Inside the base of a welding robot, a harness must be tied down before it rises through the turning joint, so that its twisting does not pull on the plugs.

- Fixing: two M5 threads, 20 mm apart, in one flat iron boss of about 35 × 15 mm.
- Datum: midway between the threads, on the boss face.
- The harness runs square to the line of the screws. Its centre lies 15 mm to one side and 11 mm off the boss face, and the tie goes on 37 mm from the screw line.
- Load: the hand-sized tug of a twisting cable bundle.
- Closed space, some damp.
- 1,200 a year.

The tie point lies close to the plane of the boss, so a flat plate reaches it and no bend is needed. It is laser-cut from 2 mm S235 and zinc-plated against damp.

The foot is 32 mm wide, which leaves 3.25 mm of steel outside each 5.5 mm hole. From there the plate tapers to a 12 mm tongue that a cable tie can wrap. The tongue ends 48 mm from the screws, 11 mm past the tie, so the tie has some way to creep before it could slip off.

Two screws keep the bracket from turning when the harness twists. All corners of the outline are rounded to 2 mm. That does not yet protect the insulation, for the tie and the harness lie against the long edges, which are drawn square and come sharp from the laser. These must be deburred and rounded to about 0.3 mm on both faces before plating. The plate is symmetrical and can be fitted either way up.

CAD program (FreeCAD, mm):

```python
"""Cable bracket."""

import FreeCAD as App
import Part
from FreeCAD import Vector


def handed(points, hand=-1):
    """Points or circles as seen from the other side, if hand is -1."""
    return [(p[0], hand * p[1], *p[2:]) for p in points][::hand]


bracket_holes = [(0, -10), (0, 10)]
bracket_thickness, bracket_width, tongue_width = 2, 32, 12
cable_bracket_length = 48

side = [(-8, -bracket_width / 2), (8, -bracket_width / 2), (18, -tongue_width / 2), (cable_bracket_length, -tongue_width / 2)]
points = [Vector(x, y, 0) for x, y in side + handed(side)]
part = Part.Face(Part.makePolygon(points + points[:1])).extrude(Vector(0, 0, bracket_thickness))
corners = [e for e in part.Edges if e.BoundBox.ZLength > bracket_thickness / 2]
part = part.makeFillet(2, corners)
for x, y in bracket_holes:
    part = part.cut(Part.makeCylinder(5.5 / 2, bracket_thickness + 2, Vector(x, y, -1)))

result = part
Part.show(result)
```
